- Lower half of the camera housing under a toy quadcopter's nose.
- Datum: middle of the camera board's underside, which is also the joint with the upper half. That half is 39 mm wide, and runs from 15 mm ahead to 9 mm behind.
- Camera board: 24 x 14 mm. A card holder, 13 mm wide, hangs 1.8 mm below it. An 11 mm wide card goes in from behind.
- Lens ring: 12 mm across, on the datum's level in the front wall, with ears 3 mm high that must stay level.
- Video sender, 21 x 12 x 1.8 mm, to be held clear of the card holder.
- The upper half has bosses for 1.4 mm screws at ±15 mm, 3.5 mm behind. Its mounting screws, at ±14.4 mm and 4.5 mm ahead, are driven from below through this part.
- The electronics give off about 2 W.
- Up to 15 mm of depth is free.
- 120,000 a year.

Two watts in a small closed box would build up heat, so this half must ventilate as well as hold. I mould it in PP with 0.75 mm walls, 9 mm deep.

The sender rests on two rails, 1.75 mm above the floor, so air from four slots can pass under it. Two snap hooks hold its ends. Each hook has a window under its barb, through which the mould forms the barb without a slide. The sender's top is then 2.9 mm below the card holder.

Short ribs carry the camera board at the joint. The card's opening is a notch in the rear edge, 12 mm wide, and the lens ring sits in a half-round notch in front, with two ribs to keep its ears level. As both notches are open at the joint, they too come straight out of the mould.

Two wells take the closing screws, with 1 mm of plastic under each head. Two holes of 3.2 mm let a screwdriver reach the mounting screws while the housing is shut.

The model, in CadQuery:

```python
"""Camera housing bottom. The brief's datum lies at (0, -16, 48.8); ahead is -y, and up is +z."""

import math
import cadquery as cq

COVER = 0.75  # camera housing
THIN = 0.7  # snap hooks, which are 0.15 thicker at the foot
DRAFT = 1
CORNERS = [(1, -1), (1, 1), (-1, 1), (-1, -1)]
CLEAR_D = 1.6
WELL_D = 2.9
WELL_FLOOR = 1
HOOK_W, HOOK_BARB = 3, 0.45  # of the snap hooks
CAMERA_W, CAMERA_FRONT, CAMERA_REAR, CAMERA_Z, CAMERA_HALF, CAMERA_EDGE = 39, -31, -7, 48.8, 9, 4.5
RING_D = 12
RING_EAR = (2.2, 3, 1.2)
CAMERA_BOARD = (24, 14, 0.8)
CARD = (11, 15, 1)
CAMERA_POST = (14.4, -20.5)
CAMERA_SCREW = (15, -12.5)
CAMERA_VENT, CAMERA_VENT_PITCH = (2, 9), 3.4  # in roof and floor
SENDER, SENDER_Y, SENDER_Z = (21, 12, 1.8), -15.6, 42.3


def both(x, y):
    return [(x, y), (-x, y)]


def cone(x, y, z, d, to, draft=0.6):
    """A boss or pin that is d across at height z, and widens by its draft toward the height to."""
    h = abs(to - z)
    return cq.Solid.makeCone(d / 2, d / 2 + h * math.tan(math.radians(draft)), h, cq.Vector(x, y, z), cq.Vector(0, 0, to - z))


def pin(x, y, z, d, to):
    return cq.Solid.makeCylinder(d / 2, abs(to - z), cq.Vector(x, y, z), cq.Vector(0, 0, to - z))


def well(x, y, joint, to):
    """The well of a screw that holds a boss at the height of the joint, open down to the height to."""
    return cone(x, y, joint - WELL_FLOOR, WELL_D, to)


def rounded(outline, radius):
    """The closed outline, with round corners."""
    face = cq.Face.makeFromWires(outline)
    return face.fillet2D(radius, face.Vertices()).outerWire()


def wedge(x, y, z, w, l, to, draft=DRAFT, radius=0.0):
    """A rib or pocket that is w by l at height z, and widens by its draft toward the height to."""
    def outline(height, more):
        corners = [cq.Vector(x + sx * (w / 2 + more), y + sy * (l / 2 + more), height) for sx, sy in CORNERS]
        wire = cq.Wire.makePolygon(corners, close=True)
        return rounded(wire, radius + more) if radius else wire
    return cq.Solid.makeLoft([outline(z, 0), outline(to, abs(to - z) * math.tan(math.radians(draft)))], True)


def snap_hook(foot, grip):
    """A hook that stands beside x = 0 and catches what lies toward -x at the height grip, and the window under its barb."""
    lean, top = (grip - foot) * math.tan(math.radians(3)), grip + 1.3
    side = [(lean, foot), (lean + THIN + 0.15, foot), (THIN + 0.05, grip), (THIN, top), (0.15, top), (-HOOK_BARB, grip + 0.4), (-HOOK_BARB, grip), (0, grip)]
    hook = (
        cq.Workplane("XZ")
        .polyline(side)
        .close()
        .extrude(HOOK_W, both=True)
        .intersect(wedge(0, 0, top + 1, 6, HOOK_W - 0.2, foot, 0.6))
    )
    return hook.val(), wedge(-0.55, 0, grip, 1.1, HOOK_W + 0.2, foot - 2, 3)


def camera_half(way, wall=0.0):
    """The upper (1) or lower (-1) half of the camera pod; with wall, its room."""
    w, shoulder = CAMERA_W / 2, CAMERA_FRONT + 7
    outline = (
        cq.Workplane("XY", origin=(0, 0, CAMERA_Z))
        .moveTo(w, shoulder)
        .lineTo(w, CAMERA_REAR)
        .lineTo(-w, CAMERA_REAR)
        .lineTo(-w, shoulder)
        .threePointArc((0, CAMERA_FRONT), (w, shoulder))
        .close()
        .val()
    )
    plan = rounded(outline, 6.5)
    if wall:
        plan = plan.offset2D(-wall)[0]
    half = (
        cq.Workplane("XY", origin=(0, 0, CAMERA_Z))
        .newObject([plan])
        .toPending()
        .extrude(CAMERA_HALF - wall, taper=2)
        .faces(">Z")
        .edges()
        .fillet(CAMERA_EDGE - wall)
    )
    return half if way > 0 else half.mirror("XY", (0, 0, CAMERA_Z))


def along_lens(d, y, to):
    return cq.Solid.makeCylinder(d / 2, abs(to - y), cq.Vector(0, y, CAMERA_Z), cq.Vector(0, to - y, 0))


def ring_keys(way):
    """Two ribs that keep the lens ring's ears level."""
    z = CAMERA_Z + way * (RING_EAR[1] / 2 + 0.15)
    room = camera_half(way, COVER / 2).val()
    return [wedge(x, y, z, COVER, 3, CAMERA_Z + way * CAMERA_HALF, 0.6).intersect(room) for x, y in both(RING_D / 2 + 0.8, CAMERA_FRONT + 2)]


def camera_vents(way, count, y):
    z = CAMERA_Z + way * CAMERA_HALF
    return [wedge(CAMERA_VENT_PITCH * (k - (count - 1) / 2), y, z - way * (COVER + 0.2), *CAMERA_VENT, z + way, 3, 0.8) for k in range(count)]


def card_slot():
    return wedge(0, CAMERA_REAR, CAMERA_Z - 1.8, CARD[0] + 1, 4, CAMERA_Z + 1, 3)  # for a microSD card


def sender_hooks():
    """Two hooks that hold the video sender on its rails, each with its window."""
    hook, window = snap_hook(CAMERA_Z - CAMERA_HALF + COVER - 0.3, SENDER_Z + SENDER[2] + 0.05)
    places = [cq.Location(cq.Vector(s * (SENDER[0] / 2 + 0.05), SENDER_Y, 0), cq.Vector(0, 0, 1), 90 - 90 * s) for s in (1, -1)]
    return [hook.moved(place) for place in places], [window.moved(place) for place in places]


low, (hooks, hook_windows) = CAMERA_Z - CAMERA_HALF, sender_hooks()
half = camera_half(-1).cut(camera_half(-1, COVER))

inside = [cone(x, y, CAMERA_Z, WELL_D + 2 * COVER, low) for x, y in both(*CAMERA_SCREW)]
inside += [wedge(x, y, CAMERA_Z, COVER, 2, low, 0.6) for s in (1, -1) for x, y in both(CAMERA_BOARD[0] / 2 - 0.9, SENDER_Y + 4.5 * s)]  # under the board
inside += [wedge(x, y, SENDER_Z + 1, COVER, SENDER[1] + 2.2, low, 0.6).cut(wedge(x, y, SENDER_Z, 2, SENDER[1] + 0.2, CAMERA_Z))
           for x, y in both(2 * CAMERA_VENT_PITCH + 0.2, SENDER_Y)]  # rails
room = camera_half(-1, COVER / 2).val()
for piece in [piece.intersect(room) for piece in inside] + ring_keys(-1) + hooks:
    half = half.union(piece)

openings = []
for x, y in both(*CAMERA_SCREW):
    openings += [well(x, y, CAMERA_Z, low - 1), pin(x, y, CAMERA_Z, CLEAR_D, low)]
openings += [pin(x, y, low - 1, WELL_D + 0.3, low + 3) for x, y in both(*CAMERA_POST)]  # for the screwdriver
openings += [along_lens(RING_D + 0.2, CAMERA_FRONT - 1, CAMERA_FRONT + 4), card_slot()]
openings += camera_vents(-1, 4, SENDER_Y - 2) + hook_windows
for opening in openings:
    half = half.cut(opening)

result = half
```
